A grapple arm has two 15 mm thick tines of 450 HB wear steel, one above the other, with 180 mm between their inner faces. They need a tie 166 mm out from the pivot, so that a tree hanging on one tine loads both; take 5 kN along the tie. Two 15 mm lever plates of the same steel also end at the tie, coming from the pivot's side, 53 to 68 mm above and below the arm's middle, and must be joined to it. The arm works among wet wood and stones, and 100 are built a year.

The tie is a piece of 25 mm square bar in S355, sawn to 180 mm. It needs no other machining.

Square bar suits the four joints. Its ends stand flat on the tines and can be welded all round. The lever plates butt against one flat side, where a round bar would touch them only along a line.

Along its length the load is small: 5 kN on 625 mm² is 8 MPa. The section is chosen for stiffness at the corners and for room to weld, since the tie keeps the two tines from racking against each other. The four sides of each end give 100 mm of weld.

S355 welds readily. The wear steel of the tines and lever plates is less forgiving: it hardens beside the weld and can crack there. All four joints are therefore welded with a low-hydrogen wire softer than the plates, on dry steel at room temperature or above, with any preheat that the steel's maker gives for this thickness. Length is the one dimension that matters, because it sets the distance between the tines when the arm is put together.

CAD program (CadQuery, mm):

```python
"""Outer rung, the tie between the tines. The origin is in the middle of its lower end; the arm's middle is at z = 90."""

import cadquery as cq

TINE_T = 15
TIMING_T = 20
INNER_H = 53
TIMING_H = INNER_H + TINE_T + 1
OUTER_H = TIMING_H + TIMING_T + 1
RUNG = 25

length = RUNG
width = RUNG
height = 2 * OUTER_H

result = cq.Workplane("XY").box(length, width, height, centered=(True, True, False))
```
